Three 50 ml reagent tubes stand in a row, 37 mm apart, on a steel shelf, and this piece centres their lower ends. Each tube is 30 mm wide; its end widens from 15 mm at the shelf to 30 mm at 10.5 mm height. The tubes must rest on the shelf itself, so that their floors lie at a known height for a pipette. Measured from the middle tube, two 6 mm posts stand on the piece at (-13.5, 18.5) and (13.5, -18.5), with y along the row. M3 screws come up through the shelf into them. A space of 41 x 111 mm is free for each row. With three rows per instrument, 450 are needed a year.

The tube's cone can do the centring if a plate of the right thickness surrounds it. At 6 mm above the shelf the cone is 23.6 mm wide. In a plate of exactly 6 mm, 24 mm holes would leave 0.2 mm all round, and the tube would still touch the shelf first. But it would hang in such a hole once the plate is thicker than 6.3 mm, and cast acrylic sold as 6 mm may measure up to 7 mm: the tube would then stand 0.7 mm too high. The three holes are therefore 25.4 mm wide. That leaves 0.2 mm all round in a 7 mm plate and 0.9 mm in a 6 mm one, and the tube touches the shelf first in both.

Straight holes in flat sheet suit laser cutting, and acrylic stands up to spilled buffer. The outline is 37 x 104 mm with full round ends, inside the free space. It leaves 2.3 mm of wall beyond the end holes and 5.8 mm at the sides. The two 3.4 mm screw holes lie diagonally, in the wide places between tubes, and the plate reaches 2 mm past each post's edge.

The model, in OpenSCAD:

```openscad
// Reagent foot.

$fn = 96;

eps = 0.01;
clearance_3 = 3.4;

reagent_pitch = 37;
reagent_posts = [[-13.5, 18.5], [13.5, -18.5]];
reagent_foot = [37, 104, 6];
reagent_cup = 25.4;  // cups the tubes' conical ends, and clears them in sheet up to 7 thick

wide = reagent_foot[0];
long = reagent_foot[1];
t = reagent_foot[2];

function row(centre, pitch, count) =
    [for (k = [0 : count - 1]) centre + pitch * (k - (count - 1) / 2)];

module slot(wide, long) {
    hull()
        for (y = row(0, long - wide, 2))
            translate([0, y])
                circle(d = wide);
}

module drill(d, points, depth) {
    for (p = points)
        translate([p[0], p[1], -eps])
            cylinder(d = d, h = depth + 2 * eps);
}

difference() {
    linear_extrude(t)
        slot(wide, long);
    drill(reagent_cup, [for (y = row(0, reagent_pitch, 3)) [0, y]], t);
    drill(clearance_3, reagent_posts, t);
}
```
